Both sides of a robot's forearm carry a belt drive in an open case. Each needs a cover that takes knocks and weld spatter and keeps dust and splashing water out. One design must fit both sides: 600 a year.

Distances are from the wrist axis, back along the forearm, and up from the case's rim:

- Rim: flat, 9 mm wide, its outer edge a slot shape of 433 × 140 mm. The round ends are centred at 0 and 293 mm.
- Fourteen M4 threads, 65.5 mm from the middle line at 12, 110, 194 and 293 mm on both sides, and on 65.5 mm radius at each end, straight out and 45° to either side.
- A gasket, 0.8 mm thick when closed, lies on the rim.
- Pulleys up to 42 mm across stand 16 mm above the rim, at 0 and at 190 mm on one side, and at 0 and 275 mm on the other.
- Screw heads must not stand out where they could catch.

The cover is a shallow stiff dish that must stand knocks and hot spatter, so it is cast in A356 aluminium. Sand patterns suit 600 a year. It is moulded hollow side up, then its joint face and screw pockets are milled, and it is painted.

The cover is 22 mm high with a 4 mm roof. Its ceiling lies 18 mm above the joint face, so with the gasket the pulleys clear it by 2.8 mm. The cavity runs the full length and is symmetrical about the middle line, so it takes the pulleys of either side.

The outside leans in by 10 mm toward the top, and the cavity has 8° of draft, so both leave the sand easily. The top edge is rounded by 6 mm, so that little catches on it.

Each screw sits in a 9 mm wide pocket on a 4 mm seat. The pockets open to the outer edge, so they don't hold water. About 4 mm of metal remains between pocket and cavity. A socket head, 7 mm wide and 4 mm high, would stand about 1 mm out of the leaning side here and could catch. The screws are therefore M4 × 12 button heads, ISO 7380-1, which are 7.6 mm wide and 2.2 mm high and stay within it.

CAD program (FreeCAD, mm):

```python
"""Wrist cover. The wrist axis is at x = 0, and the forearm runs back toward -x. z = 0 is the joint face, 0.8 mm above the case's rim."""

import math

import FreeCAD as App
import Part
from FreeCAD import Vector

STOCK = 3  # on cast faces that are machined
CLEAR = {3: 3.4, 4: 4.5, 5: 5.5, 6: 6.6, 8: 9, 10: 11, 12: 13.5}


def polar(r, angle):
    return r * math.cos(math.radians(angle)), r * math.sin(math.radians(angle))


def oblong(w, h, x=0, z=0):
    """A round-ended outline, w long in x and centred on (x, 0), at height z."""
    r = h / 2
    x1, x2 = x - w / 2 + r, x + w / 2 - r
    return Part.Wire([
        Part.LineSegment(Vector(x1, -r, z), Vector(x2, -r, z)).toShape(),
        Part.Arc(Vector(x2, -r, z), Vector(x2 + r, 0, z), Vector(x2, r, z)).toShape(),
        Part.LineSegment(Vector(x2, r, z), Vector(x1, r, z)).toShape(),
        Part.Arc(Vector(x1, r, z), Vector(x1 - r, 0, z), Vector(x1, -r, z)).toShape(),
    ])


def round_top(solid, z, radius):
    """Fillets the edges of the top face, which lies at z."""
    edges = [e for e in solid.Edges if abs(e.CenterOfMass.z - z) < 0.01]
    return solid.makeFillet(radius, edges)


OVAL_C = 293
OVAL_H = 140
COVER_H, COVER_INSET, COVER_SEAT, COVER_SCREW_R, NOTCH_W = 22, 10, 4, 65.5, 9
COVER_SCREWS = [((x, side * COVER_SCREW_R), side * 90) for x in (-OVAL_C, -194, -110, -12) for side in (1, -1)]
for x, angles in ((0, (-45, 0, 45)), (-OVAL_C, (135, 180, 225))):
    for a in angles:
        dx, dy = polar(COVER_SCREW_R, a)
        COVER_SCREWS.append(((x + dx, dy), a))
COVER_SCREW_M = 4  # button heads, ISO 7380-1; socket heads would stand out of the leaning side


def oval(inset=0, z=0):
    return oblong(OVAL_C + OVAL_H - 2 * inset, OVAL_H - 2 * inset, -OVAL_C / 2, z)


def wrist_cover_body():
    sections = [oval(inset, z) for z, inset in ((0, 0), (COVER_SEAT, 0.1), (COVER_H, COVER_INSET))]
    return round_top(Part.makeLoft(sections, True, True), COVER_H, 6)


def wrist_cover_room():
    top = COVER_H - 4
    lean = (top + STOCK) * math.tan(math.radians(8))
    room = Part.makeLoft([oval(12, -STOCK), oval(12 + lean, top)], True, True)
    return round_top(room, top, 4)


cover = wrist_cover_body().cut(wrist_cover_room())

# the screws' pockets, open to the rim
notch = Part.Face(oblong(29, NOTCH_W, 10, COVER_SEAT)).extrude(Vector(0, 0, COVER_H))
for (x, y), angle in COVER_SCREWS:
    pocket = notch.rotated(Vector(0, 0, 0), Vector(0, 0, 1), angle)
    cover = cover.cut(pocket.translated(Vector(x, y, 0)))

# Clearance holes under the heads
for (x, y), angle in COVER_SCREWS:
    cover = cover.cut(Part.makeCylinder(CLEAR[COVER_SCREW_M] / 2, COVER_SEAT + 2, Vector(x, y, -1)))

result = cover
Part.show(result)
```
